Small rubber pads that are badly placed drop off a vibrating bowl's outer rail into a pan, and return to the bowl. The pan needs an outer wall. 20 a year.

Datum: the bowl's axis and underside.
- Pan floor: 2 mm stainless, upper face at 28 high. Its outer edge is an arc of radius 159.4 about (15,0), from −88° to 100°; the wall is welded to it.
- End strips meet the wall at both ends, the front one from 19 to 54 high, the back one from 19 to 67.
- Rail: outer side at radius 137 from the bowl's axis, level at 60 high where the pads drop.
- Pads: Ø12 x 3, 0.4 g.
- The bowl shakes at 100 Hz, and operators reach into the pan.

A pad can slide off sideways from a rail 60 mm up, so the wall's top is at 67: 7 mm above the rail and 39 mm above the pan's floor. Its lower edge is at 19, level with both end strips, so the floor meets the wall well inside its height and can be welded from below.

The strip is 48 mm high and 1.5 mm thick, rolled to an outside radius of 161 mm through 188°, one constant curve that follows the floor's edge. Stainless 304 matches the floor for welding. The curve and the welded floor stiffen it, so thicker sheet would only load the bowl's springs.

Hands pass over the rim, so the long edges are broken by 0.3 mm after cutting. At the front the wall stands 13 mm above its end strip, where a hand would catch on a sharp end, so both upright edges of that end are broken by 0.3 mm as well, and its top corner is rounded to 3 mm. Lower down, the break leaves a gap of under 0.3 mm beside the strip, too narrow for a pad 3 mm thick. The front end's bottom edge, of which the breaks leave 0.9 mm, stays sharp at the strip's foot. The model leaves the back end's upright edges sharp too. The strip there is as high as the wall and covers the inner one, but the outer one lies bare on the pan's outside, so it must be broken by 0.3 mm with a file before the wall is welded in. The wall is painted once the bowl is welded.

The model, in CadQuery:

```python
"""Pan wall. Drawn about its own centre, which lies at (15, 0) from the bowl's axis, and from its lower edge, 19 above the bowl's underside."""

import cadquery as cq

EDGE_BREAK = 0.3  # on the cut edges of sheet and plate that a hand meets
BAND_T = 1.5
PAN_R = 161
PAN_ANGLES = (-88, 100)
PAN_Z = (19, 67)
PAN_CORNER = 3  # on the front end's top corner, which stands free above its end strip


def band(r, angles, height):
    """A strip rolled to the outside radius r."""
    return (
        cq.Workplane("XZ")
        .moveTo(r - BAND_T, 0)
        .rect(BAND_T, height, centered=False)
        .revolve(angles[1] - angles[0], (0, 0, 0), (0, 1, 0))
        .rotate((0, 0, 0), (0, 0, 1), angles[0])
    )


def make_pan_wall():
    wall = band(PAN_R, PAN_ANGLES, PAN_Z[1] - PAN_Z[0])
    wall = wall.faces(">Z").edges("<Y").fillet(PAN_CORNER)
    # The top's break runs on round that corner and down both upright edges of the front end
    return (
        wall.faces("|Z")
        .edges()
        .filter(lambda edge: edge.Center().y > -PAN_R / 2)
        .chamfer(EDGE_BREAK)
    )


result = make_pan_wall()
```
